- The turning output of a robot joint motor, and the front half of its planet carrier.
- Datum: motor case front face, z = 0, positive toward the driven link.
- Driven link: seats at z = 3; six M3 on a 20 mm circle, and a 3 mm dowel on that circle midway between two.
- Retainer round it: 28.4 mm bore, from z = -0.5 to 2.5.
- Output bearing: 25 x 32 x 4, front face z = -0.5, pressed on from the rear.
- Rotor bearing: 5 x 10 x 4, z = 1.5 to -2.5, inside.
- Planets: three, 12 mm over the teeth, on a 16.8 mm circle, between z = -5 and -12.5, on 3 x 16 pins that reach z = -15.5. A ring gear of 27.2 mm bore surrounds them.
- Carrier plate: bears at z = -12.5, with three M2.5 screws on an 18.5 mm circle.
- Peak 11 N m torque, 10 N m tilt. 3,000 a year.

Torque enters at three pins, 11,000 / (3 × 8.4) = 437 N each, half of it by way of the carrier plate, and leaves through the link's screws. Threads and pin holes sit close together in a light part, so it is 7075-T6, turned from bar with the posts and holes milled.

The rim is 28 mm, 0.2 mm clear of the retainer. Behind it a 25.006 mm journal takes the bearing's press fit. Three posts run back to the carrier plate. They are what is left when a 13 mm pocket is milled round each planet, with 0.5 mm to spare. Their outside is 24.8 mm, so the bearing slides over them to its journal.

The pins are pressed 5.5 mm deep into 2.99 mm holes. They stand 30° from the link's screws, which leaves 2 mm of metal between the holes. The dowel hole lies in front of a post.

A 9 mm opening in front leaves a shoulder for the rotor bearing, whose seat is 9.99 mm.

The part in CadQuery (millimetres):

```python
"""Output flange."""

import cadquery as cq
from math import cos, dist, radians, sin, tan

LEAD_IN, EDGE = 0.3, 0.2
PRESS = 0.02
DRILL_POINT = 140
PITCH = {2: 0.4, 2.5: 0.45, 3: 0.5}  # metric coarse
OUTPUT_BEARING = (25, 32, 4, 27.2, 29.8)  # 6705ZZ
ROTOR_BEARING = (5, 10, 4, 6.4, 8.8)  # MR105ZZ; both its rings are pressed, so it has the larger clearance MC5
JOURNAL_D = OUTPUT_BEARING[0]
ROTOR_SEAT_D = ROTOR_BEARING[1]
BEARING_FRONT = -0.5
TIGHT = 0.006
MODULE, SUN_TEETH = 0.4, 14
PLANET_TEETH = 28
PLANETS = 3
PIN_CIRCLE = MODULE * (SUN_TEETH + PLANET_TEETH)
GEAR_FRONT, GEAR_REAR = -5, -12.5  # the room between flange and carrier plate
PIN_D = 3
PIN_L = 16
PIN_IN_PLATE = 3
FLANGE_D = 28
FLANGE_BORE = 9
BOLT_CIRCLE, BOLT_THREAD, DOWEL_D, DOWEL_ANGLE = 20, 3, 3, 210  # six M3 and a dowel for the driven link
FLANGE_FACE, BOLT_DEPTH, DOWEL_DEPTH = 3, 6, 4
POST_D, POST_CIRCLE, POST_DEPTH, PLANET_ROOM = 24.8, 18.5, 6.5, 13
POST_ANGLE = DOWEL_ANGLE % 120
PIN_ANGLE = POST_ANGLE - 60
SUN_FRONT = FLANGE_FACE - 1.5


def polar(r, angle):
    return r * cos(radians(angle)), r * sin(radians(angle))


def circle_of(d, count, start=0):
    return [polar(d / 2, start + 360 / count * k) for k in range(count)]


def chamfered(corners):
    """(radius, z) points from corners (diameter, z) or (diameter, z, chamfer)."""
    plain, points = [(c[0] / 2, c[1]) for c in corners], []
    for k, corner in enumerate(corners):
        here = plain[k]
        if len(corner) == 2:
            points.append(here)
            continue
        for other in (plain[k - 1], plain[(k + 1) % len(plain)]):
            share = corner[2] / dist(here, other)
            points.append(tuple(a + (b - a) * share for a, b in zip(here, other)))
    return points


def turned(*corners):
    return cq.Workplane("XZ").polyline(chamfered(corners)).close().revolve(360, (0, 0, 0), (0, 1, 0))


def point_of(d):
    return d / 2 / tan(radians(DRILL_POINT / 2))


def tap_drill(thread, depth):
    """Diameter and full depth of the drilled hole under a thread."""
    return thread - PITCH[thread], depth + 1.6 * PITCH[thread]


def pilot_drill(d, depth):
    """Diameter and full depth of the drilled hole under a reamed one."""
    return d - 0.2, depth + 0.55


def blind_hole(d, depth, drill, drilled, mouth=0.15):
    """A tapped or reamed hole, from z = 0 downward."""
    return turned((0, 0), (d + 2 * mouth, 0), (d, -mouth), (d, -depth), (drill, -depth), (drill, -drilled), (0, -drilled - point_of(drill)))


def tapped(thread, depth):
    return blind_hole(thread, depth, *tap_drill(thread, depth))


def reamed(d, depth):
    return blind_hole(d, depth, *pilot_drill(d, depth), EDGE)


def from_rear(hole):
    return hole.rotate((0, 0, 0), (1, 0, 0), 180)


def cut_holes(body, hole, z, points):
    for x, y in points:
        body = body.cut(hole.translate((x, y, z)))
    return body


PIN_IN_FLANGE = PIN_L - PIN_IN_PLATE - (GEAR_FRONT - GEAR_REAR)
JOURNAL_K5, SEAT_N7 = JOURNAL_D + TIGHT, ROTOR_SEAT_D - 0.01
FLANGE_SECTION = [(FLANGE_BORE, FLANGE_FACE, EDGE), (FLANGE_D, FLANGE_FACE, EDGE), (FLANGE_D, BEARING_FRONT), (JOURNAL_K5, BEARING_FRONT), (JOURNAL_K5, GEAR_FRONT + LEAD_IN), (POST_D, GEAR_FRONT),
                  (POST_D, GEAR_REAR, LEAD_IN), (ROTOR_SEAT_D + 2 * LEAD_IN, GEAR_REAR), (ROTOR_SEAT_D + 2 * LEAD_IN, GEAR_FRONT), (SEAT_N7, GEAR_FRONT + LEAD_IN), (SEAT_N7, SUN_FRONT), (FLANGE_BORE, SUN_FRONT)]

flange = turned(*FLANGE_SECTION)

# Three posts stay between the planets
planet_room = (
    cq.Workplane("XY", origin=(0, 0, GEAR_REAR))
    .pushPoints(circle_of(PIN_CIRCLE, PLANETS, PIN_ANGLE))
    .circle(PLANET_ROOM / 2)
    .extrude(GEAR_FRONT - GEAR_REAR)
)
flange = flange.cut(planet_room)

flange = cut_holes(flange, from_rear(reamed(PIN_D - PRESS / 2, PIN_IN_FLANGE)), GEAR_FRONT, circle_of(PIN_CIRCLE, PLANETS, PIN_ANGLE))
flange = cut_holes(flange, from_rear(tapped(2.5, POST_DEPTH)), GEAR_REAR, circle_of(POST_CIRCLE, PLANETS, POST_ANGLE))
flange = cut_holes(flange, tapped(BOLT_THREAD, BOLT_DEPTH), FLANGE_FACE, circle_of(BOLT_CIRCLE, 6))
flange = cut_holes(flange, reamed(DOWEL_D, DOWEL_DEPTH), FLANGE_FACE, [polar(BOLT_CIRCLE / 2, DOWEL_ANGLE)])

result = flange
```
